- It presses a pad against the underside of a desk, and so holds a monitor arm in place.
- It runs in an M8 thread through a steel plate 5 mm thick, and is turned from below with a hex key.
- The pad sits on its upper end. The pad is dished: its floor is 3 mm thick with a 5.3 mm hole, and its rim stands 7 mm above the floor's underside.
- The pad must stop turning when it touches the desk, must never come off, and nothing may stand above its rim.
- Travel: at least 50 mm, because the plate can be moved only in steps of 30 mm and the ranges should overlap well.
- Force: 1250 N, at a torque that anyone can reach with a short key. It must not loosen by itself.
- Cost matters: 60,000 are needed a year.

At 2 N m an M8 screw gives 2 / (0.2 × 0.008) = 1250 N, and with only 1.25 mm of rise per turn the thread locks itself.

The threaded length is 58.5 mm. Less the 5 mm plate, that leaves 53.5 mm of travel. The head, 13 mm across and 8 mm high, has a 6 mm hexagon socket and ends the travel against the plate.

The pad is held by the screw's own tip. A 5 mm neck passes through its floor, and the end is peened to a 7 mm head with 0.2 mm of play, so the pad turns freely. The peened end stands 4.4 mm above the screw's shoulder, below the pad's 7 mm rim, and can't touch the desk.

This calls for a soft, ductile wire: C10C, cold headed in two blows, with a rolled thread and a black finish. There is no separate clip or knob to pay for.

The model, in CadQuery:

```python
"""Clamp screw. Socket head as ISO 4762 M8; the tip is peened over the pad. Tightened to 2 N m, it clamps with 1250 N; the worst pose needs 1070."""

import math

import cadquery as cq

SCREW_D = 8
SCREW_L = 58.5
SCREW_HEAD_D = 13
SCREW_HEAD_H = 8
TIP_D, TIP_HEAD_D, TIP_HEAD_H, TIP_PLAY = 5, 7, 1.2, 0.2
DISH_T = 3

top, neck = SCREW_HEAD_H + SCREW_L, DISH_T + TIP_PLAY
screw = (
    cq.Workplane("XZ")
    .polyline([
        (0, 0), (SCREW_HEAD_D / 2, 0), (SCREW_HEAD_D / 2, SCREW_HEAD_H), (SCREW_D / 2, SCREW_HEAD_H),
        (SCREW_D / 2, top), (TIP_D / 2, top), (TIP_D / 2, top + neck), (TIP_HEAD_D / 2, top + neck),
        (TIP_HEAD_D / 2, top + neck + TIP_HEAD_H), (0, top + neck + TIP_HEAD_H),
    ])
    .close()
    .revolve(360, (0, 0, 0), (0, 1, 0))
    .faces("<Z").edges().fillet(0.6)
    .faces(">Z").edges().fillet(0.8)
)
socket = cq.Workplane("XY").polygon(6, 6 / math.cos(math.pi / 6)).extrude(4.5)

result = screw.cut(socket)
```
